Between a sliding block of aluminium and a ground, zinc-plated steel tube we want a replaceable running surface. The tube is 29.94 mm across. The block's bore is 32 H7 and 50 mm long, widened to 33.6 mm over the first and last 2 mm. A slit 2.5 mm wide runs along the outer side of the bore, and screws draw it together to set the play, so your part must follow that movement.

Each place carries up to 800 N across the tube at 15 mm/s, with occasional grease, carton dust and 0 to 60 °C. It must stay put in both directions of travel. The block's end faces act as stops, and nothing may project from a face as it meets its stop. A depot will push old ones out and new ones in without special tools. 6,000 a year.

Acetal slides well on steel with little grease, and 800 N over 30 × 50 mm is only 0.53 N/mm². The liner is turned with a wall of about 1 mm, a 30 mm bore and a 31.96 mm outside. It is bored while the wall is still thick, since a thin sleeve would give under the tool.

A collar, 33.4 mm across and 2 mm thick, fills one recess flush. A bead of 32.8 mm snaps into the other. To pass the 32 mm bore the bead must lose π × 0.8 = 2.5 mm of girth, so a 3 mm slit runs the full length. Set in line with the block's slit, it also lets the screws close the liner onto the tube.

Collar and bead stand 0.3 mm further apart than the land between the recesses, so cold plastic still snaps in. Drag shifts the liner by that play, away from the stop ahead.

The part in build123d (millimetres):

```python
"""Guide liner."""

from build123d import *

LEAD_IN = 0.5  # width of the bead's crest, and how much smaller than the block's bore the tip is
EDGE_BREAK = 0.3  # on machined edges that a hand meets
TUBE_BORE = 30  # the liner's bore, round the tube
BLOCK_LENGTH = 50
LINER_SEAT_D = 32
LINER_D = LINER_SEAT_D - 0.04
LINER_RECESS = 2
LINER_COLLAR_D = 33.4
LINER_BEAD_D = 32.8
LINER_PLAY = 0.3  # along the bore
LINER_SLIT = 3  # closes as the bead passes the bore
UP = (Align.CENTER, Align.CENTER, Align.MIN)


def turned(profile):
    """A solid of revolution about z through (diameter, z) points."""
    with BuildPart(mode=Mode.PRIVATE) as part:
        with BuildSketch(Plane.XZ):
            with BuildLine():
                Polyline([(d / 2, z) for d, z in profile], close=True)
            make_face()
        revolve(axis=Axis.Z)
    return part.part


def liner_profile():
    """The outside of a liner as (diameter, z), from the collar to the bead."""
    bead = BLOCK_LENGTH - LINER_RECESS + LINER_PLAY
    return [(LINER_COLLAR_D, 0), (LINER_COLLAR_D, LINER_RECESS), (LINER_D, LINER_RECESS), (LINER_D, bead),
            (LINER_BEAD_D, bead), (LINER_BEAD_D, bead + LEAD_IN), (LINER_SEAT_D - LEAD_IN, BLOCK_LENGTH)]


mouth = TUBE_BORE + 2 * EDGE_BREAK
sleeve = turned([(mouth, 0), *liner_profile(), (mouth, BLOCK_LENGTH), (TUBE_BORE, BLOCK_LENGTH - EDGE_BREAK), (TUBE_BORE, EDGE_BREAK)])
with BuildPart() as liner:
    add(sleeve)
    with Locations((LINER_D / 2, 0)):
        Box(LINER_D / 2, LINER_SLIT, BLOCK_LENGTH, align=UP, mode=Mode.SUBTRACT)

result = liner.part
```
